The last gear of a hobby servo drives the customer's horn and turns the position sensor. z = 0 is the underside of its teeth; sizes in mm.

- Driven by a 13-tooth pinion, module 0.4, 20 degrees, shift +0.55, centre 11.2 away, teeth z 0 to 4.45, below a Ø14.7 wheel. Ratio about 3.3:1, 1.63 N m at stall.
- Lower bearing 6 x 13 x 3.5 at z -1 to 2.5, its inner ring on a fixed post. Upper bearing 6 x 10 x 2.5 at z 7.1 to 9.6. The gear must lift off by hand.
- Sensor shaft Ø3 with flats 1.5 apart, parallel to x at neutral, z 2.4 to 5.0, turned without play.
- Horn: 25-tooth, Ø5.9 spline, 4 long, M3 screw. The case ends at z 10.8.
- Fixed stop blocks hang down to z 4.3, outside radius 5.4; a fixed boss, Ø12.4, down to z 6.9. Neutral is +x, straight away from the pinion. The blocks' faces are 111 degrees from neutral; stop at 100 each way.
- Case 18.2 wide inside.
- 100,000 a year, greased.

At 11.2 mm centres and module 0.4, a 13-tooth pinion leaves 43 teeth, 17.6 mm across with a shift of -0.55. The tooth load is 1.63 / 0.0086 = 190 N, or about 340 MPa in the roots, so the gear is hardened stainless steel 420.

Metal injection moulding forms the spline, sensor slot and stop lug, which would be slow to cut one by one. Turning, tapping, hobbing and grinding then finish the surfaces that need accuracy.

The lower bearing's outer ring presses into a 12.99 mm seat. A skirt, 15.2 mm across, extends 1 mm down to cover its full width. Above, a 5.995 mm journal slides in the other bearing.

The slot is 1.45 mm wide, so the 1.5 mm flats grip. The lug is 2.6 mm high, which overlaps the blocks by 2.3 mm and passes 0.3 mm under the boss. The spline's tooth ends are chamfered so that a horn finds them.

CAD program (build123d, mm):

```python
"""Output gear. z = 0 is the wheel's underside; BOSS_Z, OUTPUT_Z and SPLINE_TOP_Z are heights from the servo's underside."""

import math
from build123d import *

DRAFT = 0.5
LEAD_IN = 0.3
BOSS_Z = 36.6  # underside of the upper bearing's fixed boss
OUTPUT_WHEEL = (0.4, 43, -0.55)
PRESSURE_ANGLE = 20
BACKLASH = 0.02
SPLINE_TEETH, SPLINE_D, SPLINE_ROOT_D, SPLINE_LAND = 25, 5.9, 5.2, 0.16  # 25T servo spline
SPLINE_TOP_Z, SPLINE_END_D, SPLINE_CHAMFER = 45.2, 5.1, 0.4
HORN_THREAD, HORN_THREAD_L, HORN_DRILL_D, HORN_DRILL_L, HORN_MOUTH_D = 3.0, 5.0, 2.5, 7.0, 3.5  # M3 horn screw
OUTPUT_Z, OUTPUT_T, COLLAR_D, SKIRT_D, SKIRT_L = 29.7, 4.0, 6.9, 15.2, 1.0
UPPER_BEARING, LOWER_BEARING = (6.0, 10.0, 2.5), (6.0, 13.0, 3.5)  # MR106 and 686, both open and so narrower than the shielded kinds
RING_PRESS = 0.01
JOURNAL_PLAY = 0.005
RELIEF = 0.2
SLOT_L, SLOT_W, SLOT_DEPTH = 3.4, 1.45, 2.6
LUG_R, LUG_ANGLE, LUG_H = (5.4, 7.6), 22, 2.6  # stop lug


def lean(height, angle=DRAFT):
    """How far a drafted wall moves over a height."""
    return height * math.tan(math.radians(angle))


def tip_d(gear):
    module, teeth, shift = gear
    return module * (teeth + 2 + 2 * shift)


def ring_step(bearing):
    """Radial thickness of either ring of a ball bearing."""
    return (bearing[1] - bearing[0]) / 6


OUTPUT_L, COLLAR_TOP = SPLINE_TOP_Z - OUTPUT_Z, BOSS_Z - OUTPUT_Z
JOURNAL_D, JOURNAL_TOP = UPPER_BEARING[0] - JOURNAL_PLAY, COLLAR_TOP + UPPER_BEARING[2] + LEAD_IN
LOWER_SEAT_D, LOWER_SEAT_TOP = LOWER_BEARING[1] - RING_PRESS, LOWER_BEARING[2] - SKIRT_L
RELIEF_D = LOWER_BEARING[1] - 2 * ring_step(LOWER_BEARING)


def level(z):
    return Plane.XY.offset(z)


def toothed(gear, backlash=BACKLASH, round_root=False):
    """Involute outline with a tooth on +x. A round root is one arc, tangent to both flanks at the base circle."""
    module, teeth, shift = gear
    alpha = math.radians(PRESSURE_ANGLE)
    pitch_r, tip_r = module * teeth / 2, tip_d(gear) / 2
    base_r, root_r = pitch_r * math.cos(alpha), tip_r - 2.25 * module
    thickness = module * (math.pi / 2 + 2 * shift * math.tan(alpha)) - backlash
    start_r = max(base_r, root_r)
    radii = [start_r + (tip_r - start_r) * (k / 4) ** 1.5 for k in range(5)]

    def half_angle(r):
        roll = math.acos(min(base_r / r, 1))
        return thickness / (2 * pitch_r) + math.tan(alpha) - alpha - math.tan(roll) + roll

    def polar(r, angle):
        return r * math.cos(angle), r * math.sin(angle)

    step, foot = 2 * math.pi / teeth, half_angle(start_r)
    with BuildSketch() as outline:
        with BuildLine():
            for middle in (k * step for k in range(teeth)):
                rising, falling = ([polar(r, middle + side * half_angle(r)) for r in radii] for side in (-1, 1))
                Spline(*rising)
                ThreePointArc(rising[-1], polar(tip_r, middle), falling[-1])
                Spline(*falling)
                if round_root:
                    TangentArc(falling[0], polar(start_r, middle + step - foot), tangent=polar(-1, middle + foot))
                    continue
                ThreePointArc(polar(root_r, middle + foot), polar(root_r, middle + step / 2), polar(root_r, middle + step - foot))
                if root_r < base_r:
                    Line(polar(root_r, middle - foot), rising[0])
                    Line(falling[0], polar(root_r, middle + foot))
        make_face()
    return outline.sketch


def turned(*profile):
    """Half section through (diameter, z) points, ready to revolve about z."""
    with BuildSketch(Plane.XZ) as section:
        with BuildLine():
            Polyline(*[(d / 2, z) for d, z in profile], close=True)
        make_face()
    return section.sketch


def spline():
    """The output's V serration, drafted from the journal up, in the output gear's frame."""
    step, half = 360 / SPLINE_TEETH, math.degrees(SPLINE_LAND / SPLINE_D)
    tooth = ((SPLINE_D, -half), (SPLINE_D, half), (SPLINE_ROOT_D, step / 2 - half), (SPLINE_ROOT_D, step / 2 + half))
    with BuildPart() as part:
        with BuildSketch(level(JOURNAL_TOP)):
            Polygon(*[Vector(d / 2, 0).rotate(Axis.Z, k * step + angle) for k in range(SPLINE_TEETH) for d, angle in tooth], align=None)
        extrude(amount=OUTPUT_L - JOURNAL_TOP)
        draft(part.faces().sort_by(Axis.Z)[1:-1], level((JOURNAL_TOP + OUTPUT_L) / 2), DRAFT)
    return part.part


def stop_lug():
    """The sector on top of the output wheel that meets the stops, in the output gear's frame."""
    with BuildPart() as lug:
        with BuildSketch(Plane.XZ.rotated((0, 0, -LUG_ANGLE / 2))):
            with Locations((sum(LUG_R) / 2, OUTPUT_T)):
                Trapezoid(LUG_R[1] - LUG_R[0], LUG_H, 90 - DRAFT, align=(Align.CENTER, Align.MIN))
        revolve(axis=Axis.Z, revolution_arc=LUG_ANGLE)
    return lug.part


thread_z, drill_z = OUTPUT_L - HORN_THREAD_L, OUTPUT_L - HORN_DRILL_L
with BuildPart() as gear:
    extrude(toothed(OUTPUT_WHEEL), amount=OUTPUT_T)
    # skirt round the lower bearing, collar and journal of the upper one, and the stop lug
    revolve(turned(
        (0, -SKIRT_L), (SKIRT_D, -SKIRT_L), (SKIRT_D, OUTPUT_T), (COLLAR_D + 2 * lean(COLLAR_TOP - OUTPUT_T, 1), OUTPUT_T), (COLLAR_D, COLLAR_TOP),
        (JOURNAL_D, COLLAR_TOP), (JOURNAL_D, JOURNAL_TOP - RELIEF), (SPLINE_D, JOURNAL_TOP), (0, JOURNAL_TOP)), Axis.Z)
    add(stop_lug())
    # spline; the ends of its teeth are chamfered so that a horn finds them
    add(spline())
    revolve(turned(
        (SPLINE_END_D, OUTPUT_L), (SPLINE_END_D + 4 * SPLINE_CHAMFER, OUTPUT_L),
        (SPLINE_END_D + 4 * SPLINE_CHAMFER, OUTPUT_L - 2 * SPLINE_CHAMFER)), Axis.Z, mode=Mode.SUBTRACT)
    # tapped hole for the horn screw
    revolve(turned(
        (0, OUTPUT_L), (HORN_MOUTH_D, OUTPUT_L), (HORN_THREAD, OUTPUT_L - (HORN_MOUTH_D - HORN_THREAD) / 2), (HORN_THREAD, thread_z),
        (HORN_DRILL_D, thread_z), (HORN_DRILL_D, drill_z), (0, drill_z - lean(HORN_DRILL_D / 2, 31))), Axis.Z, mode=Mode.SUBTRACT)
    # seat of the lower bearing, and the sensor's slot
    revolve(turned(
        (0, -SKIRT_L), (LOWER_SEAT_D + 2 * LEAD_IN, -SKIRT_L), (LOWER_SEAT_D, LEAD_IN - SKIRT_L), (LOWER_SEAT_D, LOWER_SEAT_TOP),
        (RELIEF_D, LOWER_SEAT_TOP), (RELIEF_D, LOWER_SEAT_TOP + RELIEF), (0, LOWER_SEAT_TOP + RELIEF)), Axis.Z, mode=Mode.SUBTRACT)
    with BuildSketch(level(LOWER_SEAT_TOP + RELIEF)):
        RectangleRounded(SLOT_L, SLOT_W, RELIEF)
    extrude(amount=SLOT_DEPTH, mode=Mode.SUBTRACT)

result = gear.part
```
